- Sits on each end of a wound motor stack, keeps wire off the steel and holds the coil heads in shape. One design serves both ends: 60,000 a year.
- Datum: the stack's end face, on the motor axis.
- Stack: bore 33 mm, nine teeth 5.6 mm wide, slot backs 23.7 mm from the axis. Holes of 1.5 mm lie behind the teeth, at 25.4 mm.
- Slot liners 0.25 mm thick stand 2.5 mm out of the face; they need backing and an end stop.
- Each tooth takes 110 turns of 0.375 mm wire, building up to 4.2 mm high. Hottest turn: 155 °C.
- At the rear, 18 pins 0.6 mm square stand 24.6 mm from the axis, 15° to either side of each tooth.
- A ring-shaped circuit board, 1.2 mm thick, rests 8 mm above the face. Three notches, 2.4 mm wide, reach in to 24.9 mm.
- The housing round it is bored 54 mm at the front and 55 mm at the rear. At the rear the tip of an M3 earth screw stands into the bore, to 26.7 mm from the axis, its middle 1.9 mm above the face.

With wire at 155 °C touching it, PBT is out; PPS-GF40 keeps its stiffness and moulds thin walls.

A plate 2.6 mm thick repeats the stack's teeth and backs the liners over their full 2.5 mm. The outer wall overhangs the slot backs just above, which stops them.

Over each tooth the wire crosses a saddle 3 mm high with 0.5 mm edges, so it never bends over steel. Cheeks 6.6 mm high at the bore and a wall 5.5 mm high outside keep the turns from slipping off. The coil's crown reaches 3 + 4.2 = 7.2 mm, so posts of 8 mm hold the board 0.8 mm clear. A lug on each post enters a board notch.

Round holes of 0.76 mm take the square pins: the corners bite and the plastic yields beside the flats. Three tapered pegs locate the piece on the stack. The saddles are cored from below to 1.3 mm walls against sinking. At 52.4 mm outside, it clears the housing by at least 0.8 mm, and the tip of the earth screw by 26.7 - 26.2 = 0.5 mm.

The part in FreeCAD (millimetres):

```python
"""End insulator."""

import math

import FreeCAD as App
import Part
from FreeCAD import Vector

TEETH = 9
STATOR_BORE = 33
TOOTH_W, SLOT_OPENING, SLOT_R = 5.6, 2.4, 0.7
SLOT_BACK, SLOT_SHOULDER, SLOT_LIP = 23.7, 18.3, 17.3  # from the axis
HALF_PITCH = 180 / TEETH
PEG_R = 25.4
PEG_D = 1.4
PEG_L = 2.5
LINER_T, LINER_OVER = 0.25, 2.5
PLATE_T, PLATE_IN = LINER_OVER + 0.1, 16.9  # end insulator
SADDLE_H, SADDLE_R, SADDLE_WALL = 3, 0.5, 1.3  # its rounded saddle over each tooth
WALL_OUT, WALL_H = 26.2, 5.5
CHEEK_H, CHEEK_W = 6.6, 7
POST_R, POST_W, POST_H, LUG_T, LUG_W, LUG_H = 25.5, 4, 8, 1, 2, 2  # posts for the connection board
COIL_ROWS = [(18.7, 3), (22.2, 4.2), (23.2, 1.3)]  # place along the tooth, build of the winding there
END_R, END_ANGLE = 24.6, 15  # coil pins, to either side of their tooth
END_PIN_SET = 2.6
END_SEAT = 0.76


def polar(radius, angle):
    return radius * math.cos(math.radians(angle)), radius * math.sin(math.radians(angle))


def lean(depth, angle):
    """What a draft of that angle comes to over a depth."""
    return depth * math.tan(math.radians(angle))


def around(shape, count, start=0):
    """Copies of a shape, evenly spaced about the z axis."""
    return [shape.rotated(Vector(0, 0, 0), Vector(0, 0, 1), start + 360 / count * k) for k in range(count)]


def closed_wire(points):
    return Part.makePolygon(points + points[:1])


def tapered(corners, z, height, taper):
    """A drafted prism on anticlockwise corners (x, y); it narrows upwards where taper is positive."""
    up = Vector(0, 0, 1)
    foot = [Vector(x, y, z) for x, y in corners]
    top = []
    for before, corner, after in zip(foot[-1:] + foot[:-1], foot, foot[1:] + foot[:1]):
        a, b = (corner - before).normalize(), (after - corner).normalize()
        inward = (up.cross(a) + up.cross(b)) * (lean(height, taper) / (1 + a.dot(b)))
        top.append(corner + inward + Vector(0, 0, height))
    return Part.makeLoft([closed_wire(foot), closed_wire(top)], True, True)


def tapered_post(thickness, width, height, taper):
    """A drafted rectangular post, centred on the z axis."""
    x, y, d = thickness / 2, width / 2, lean(height, taper)
    post = Part.makeWedge(-x, 0, -y, d - y, d - x, x, height, y, y - d, x - d)
    return post.rotated(Vector(0, 0, 0), Vector(1, 0, 0), 90)  # makeWedge narrows along y


def flank(u):
    """Half the slot's width at u from the axis; the slot lies along +x."""
    return lean(u, HALF_PITCH) - TOOTH_W / 2 / math.cos(math.radians(HALF_PITCH))


def slot_corners(start=STATOR_BORE / 2 - 1):
    half = [(start, SLOT_OPENING / 2), (SLOT_LIP, SLOT_OPENING / 2), (SLOT_SHOULDER, flank(SLOT_SHOULDER)),
            (SLOT_BACK, flank(SLOT_BACK))]
    return [(u, -v) for u, v in half] + half[::-1]


def toothed_ring(outer, inner, height):
    """The stator's section, with a tooth along +x."""
    ring = Part.makeCylinder(outer, height).cut(Part.makeCylinder(inner, height))
    slot = Part.Face(closed_wire([Vector(u, v, 0) for u, v in slot_corners()])).extrude(Vector(0, 0, height))
    slot = slot.makeFillet(SLOT_R, [e for e in slot.Edges
                                    if e.BoundBox.ZLength > height / 2 and e.CenterOfMass.x > SLOT_LIP + 0.1])
    return ring.cut(around(slot, TEETH, HALF_PITCH))


def make_end_insulator():
    """Backs the liners where they stand out of the stack, and leads the wire over a saddle on each tooth.

    Cheeks and wall keep the coil heads in. The wall also stops the liners, and carries the coil pins and the connection board.
    """
    root, side = COIL_ROWS[0][0] - 0.25, TOOTH_W / 2
    plate = toothed_ring(WALL_OUT, PLATE_IN, PLATE_T)

    start, end = root - 0.5, POST_R - 0.3
    saddle = Part.makeBox(end - start, TOOTH_W, SADDLE_H, Vector(start, -side, 0))
    saddle = saddle.makeFillet(SADDLE_R, [e for e in saddle.Edges
                                          if e.CenterOfMass.z > SADDLE_H - 0.01 and e.BoundBox.XLength > 1])

    half = [(PLATE_IN, CHEEK_W / 2), (PLATE_IN + 0.9, CHEEK_W / 2), (root, side - 0.1)]
    cheek = tapered([(x, -y) for x, y in half] + half[::-1], PLATE_T, CHEEK_H - PLATE_T, 1)

    wall_h = WALL_H - PLATE_T
    wall = Part.makeCone(WALL_OUT, WALL_OUT - lean(wall_h, 1), wall_h, Vector(0, 0, PLATE_T))
    corner_r = (SLOT_BACK - LINER_T) / math.cos(math.radians(HALF_PITCH))
    inside = [polar(corner_r, 2 * HALF_PITCH * k) for k in range(TEETH)]
    wall = wall.cut(tapered(inside, PLATE_T, wall_h, -1))

    parts = [wall] + around(saddle, TEETH) + around(cheek, TEETH)
    for width, foot, height in ((POST_W, WALL_H, POST_H - WALL_H), (LUG_W, WALL_H, POST_H + LUG_H - WALL_H)):
        post = tapered_post(LUG_T, width, height, 0.7).translated(Vector(POST_R, 0, foot))
        parts += around(post, 3)
    peg = Part.makeCone(PEG_D / 2 - 0.1, PEG_D / 2, PEG_L, Vector(PEG_R, 0, -PEG_L))
    parts += around(peg, 3)
    insulator = plate.multiFuse(parts).removeSplitter()

    core_l, core_w = SLOT_BACK + 0.6 - PLATE_IN - 2 * SADDLE_WALL, TOOTH_W - 2 * SADDLE_WALL
    core = Part.makeBox(core_l, core_w, SADDLE_H - SADDLE_WALL, Vector(PLATE_IN + SADDLE_WALL, -core_w / 2, 0))
    core = core.makeFillet(0.5, [e for e in core.Edges if e.BoundBox.ZLength > 1])
    cuts = around(core, TEETH)  # cores the saddles out
    cuts += [Part.makeCylinder(END_SEAT / 2, END_PIN_SET, Vector(x, y, WALL_H - END_PIN_SET)) for x, y in coil_ends()]
    return insulator.cut(cuts).removeSplitter()


def coil_ends():
    return [polar(END_R, 2 * HALF_PITCH * k + side * END_ANGLE) for k in range(TEETH) for side in (-1, 1)]


result = make_end_insulator()
Part.show(result)
```
